A robot's forearm swings 120° on this hub, which turns about a fixed axle, 8 mm thick between its 6 mm ends, on two 6 × 15 × 5 mm ball bearings, their outer faces 33.2 mm to each side of the middle plane. Side plates lie against it 24 mm to each side, centred on 18 mm, with four M2.5 screws each at ±8 by ±10 mm from the axis; in the middle plane a 1 mm cord pulls at 20 mm radius with up to 145 N, its eye on a 2 mm pin 55° below the forearm's line, under a fixed hood of 22.1 mm radius. A 22 × 12 mm sensor board, with M2 screws 16 mm apart, sits 10 mm to the near side and 8.5 mm from the axis, 115° down from the forearm's line, facing a 12 mm ring magnet on the axle. Five a year are needed.

Bearing seats, spigots and cord drum must share one axis, so this is a turned piece, made from 6061 bar in two set-ups.

The body is 32 mm across, which leaves about 2 mm of metal outside the M2.5 threads. The 18 mm spigots centre the side plates and also hold the bearings, pressed against ledges 1 mm high. The 13 mm bore clears the 12 mm magnet.

In the middle stands a drum 43 mm across and 6 mm wide, 0.6 mm inside the hood. Its groove is 1.4 mm wide, so the 1 mm cord can't wedge beside itself, with the floor at 19.5 mm radius to put the cord's middle at 20. Under the pin the floor is sunk 1.3 mm below the pin's underside and rises on 6 mm radii, so the eye passes round the pin without meeting an edge.

A milled flat takes the sensor board, and a 10 mm window through it lets the chip see the magnet.

The part in CadQuery (millimetres):

```python
"""Elbow hub. Z runs to the far side, X toward the hand."""

import math
import cadquery as cq

SIDES = (1, -1)
PITCH = {2: 0.4, 2.5: 0.45, 3: 0.5, 4: 0.7, 5: 0.8, 12: 1}
LEAD_IN = 0.3
GLUE_GAP = 0.05  # on the diameter of a bonded seat
CORD_D = 1
DRUM_PIN = (2, 6)
EYE_ROOM, EYE_BLEND = 1.3, 6  # the floor is sunk so far under the pin, and rises from there on this radius
DRUM_PITCH = 20
ELBOW_BEARING = (6, 15, 5)  # 696
HUB_D, HUB_HALF, HUB_BORE = 32, 24, 13
HUB_SPIGOT_D, HUB_SPIGOT_END = 18, 33.2
HUB_DRUM_D, HUB_DRUM_W, HUB_GROOVE_W = 43, 6, 1.4
HUB_PIN_ANGLE = -55
HUB_TAP, BOARD_TAP = 5.2, 3.5
SENSOR_FLAT, SENSOR_Y, SENSOR_ANGLE, SENSOR_WINDOW = 8.5, 10, -115, 10
BRACKET_SCREWS = [(8 * a, 10 * b) for a in SIDES for b in SIDES]
BOARD = (22, 12, 1.6)
BOARD_PITCH = 16
SENSOR_BAY = BOARD[1] + 0.6


def polar(radius, degrees):
    return radius * math.cos(math.radians(degrees)), radius * math.sin(math.radians(degrees))


def both_sides(half):
    """An outline from its half, mirrored about X."""
    return half + [(x, -y) for x, y in reversed(half)]


def bore(body, plane, points, d, depth):
    """Holes down the -Z of the plane, at its points."""
    return body.copyWorkplane(cq.Workplane(plane)).pushPoints(points).hole(d, depth)


def core_depth(d, depth):
    return depth + 2 * PITCH[d]


def tapped(body, plane, points, d, depth):
    """Blind threads, with their core holes running on."""
    body = bore(body, plane, points, d, depth)
    return bore(body, plane, points, d - PITCH[d], core_depth(d, depth))


def groove_floor(radius, pin):
    """The floor of a cord's groove. Under the anchor pin it is flat, so that the cord's eye goes round the pin and meets no edge."""
    flat = radius - pin[0] / 2 - EYE_ROOM
    return (
        cq.Sketch()
        .circle(radius)
        .push([(flat + radius / 2, 0)])
        .rect(radius, 2 * radius, mode="s")
        .reset()
        .vertices()
        .fillet(EYE_BLEND)
    )


BOARD_SCREWS = [(side * BOARD_PITCH / 2, 0) for side in SIDES]
HUB_SENSOR = cq.Plane(
    origin=(*polar(SENSOR_FLAT, SENSOR_ANGLE), -SENSOR_Y),
    xDir=(*polar(1, SENSOR_ANGLE + 90), 0),
    normal=(*polar(1, SENSOR_ANGLE), 0),
)
HUB_GROOVE_R = DRUM_PITCH - CORD_D / 2
HUB_PIN = polar(HUB_GROOVE_R, HUB_PIN_ANGLE)

# half section (radius, height), with the bearing seat and its lead-in
half = [
    (HUB_DRUM_D / 2, HUB_DRUM_W / 2), (HUB_D / 2, HUB_DRUM_W / 2), (HUB_D / 2, HUB_HALF),
    (HUB_SPIGOT_D / 2, HUB_HALF), (HUB_SPIGOT_D / 2, HUB_SPIGOT_END - LEAD_IN), (HUB_SPIGOT_D / 2 - LEAD_IN, HUB_SPIGOT_END),
    (ELBOW_BEARING[1] / 2 + LEAD_IN, HUB_SPIGOT_END), (ELBOW_BEARING[1] / 2, HUB_SPIGOT_END - LEAD_IN),
    (ELBOW_BEARING[1] / 2, HUB_SPIGOT_END - ELBOW_BEARING[2]), (HUB_BORE / 2, HUB_SPIGOT_END - ELBOW_BEARING[2]),
]
hub = cq.Workplane("XZ").polyline(both_sides(half)).close().revolve(360, (0, 0, 0), (0, 1, 0))

# bracket screws
for side in SIDES:
    end = cq.Plane(origin=(0, 0, side * HUB_HALF), xDir=(1, 0, 0), normal=(0, 0, side))
    hub = tapped(hub, end, BRACKET_SCREWS, 2.5, HUB_TAP)

# cord groove and its anchor pin
floor = (
    cq.Workplane("XY")
    .placeSketch(groove_floor(HUB_GROOVE_R, DRUM_PIN))
    .extrude(HUB_GROOVE_W, both=True)
    .rotate((0, 0, 0), (0, 0, 1), HUB_PIN_ANGLE)
)
groove = cq.Workplane("XY").circle(HUB_DRUM_D).extrude(HUB_GROOVE_W / 2, both=True).cut(floor)
hub = hub.cut(groove)
drum_face = cq.Plane(origin=(0, 0, HUB_DRUM_W / 2), xDir=(1, 0, 0), normal=(0, 0, 1))
hub = bore(hub, drum_face, [HUB_PIN], DRUM_PIN[0] + GLUE_GAP, HUB_DRUM_W)

# sensor bay
hub = hub.cut(cq.Workplane(HUB_SENSOR).rect(HUB_D, SENSOR_BAY).extrude(HUB_D))
hub = bore(hub, HUB_SENSOR, [(0, 0)], SENSOR_WINDOW, SENSOR_FLAT)
hub = tapped(hub, HUB_SENSOR, BOARD_SCREWS, 2, BOARD_TAP)

result = hub
```
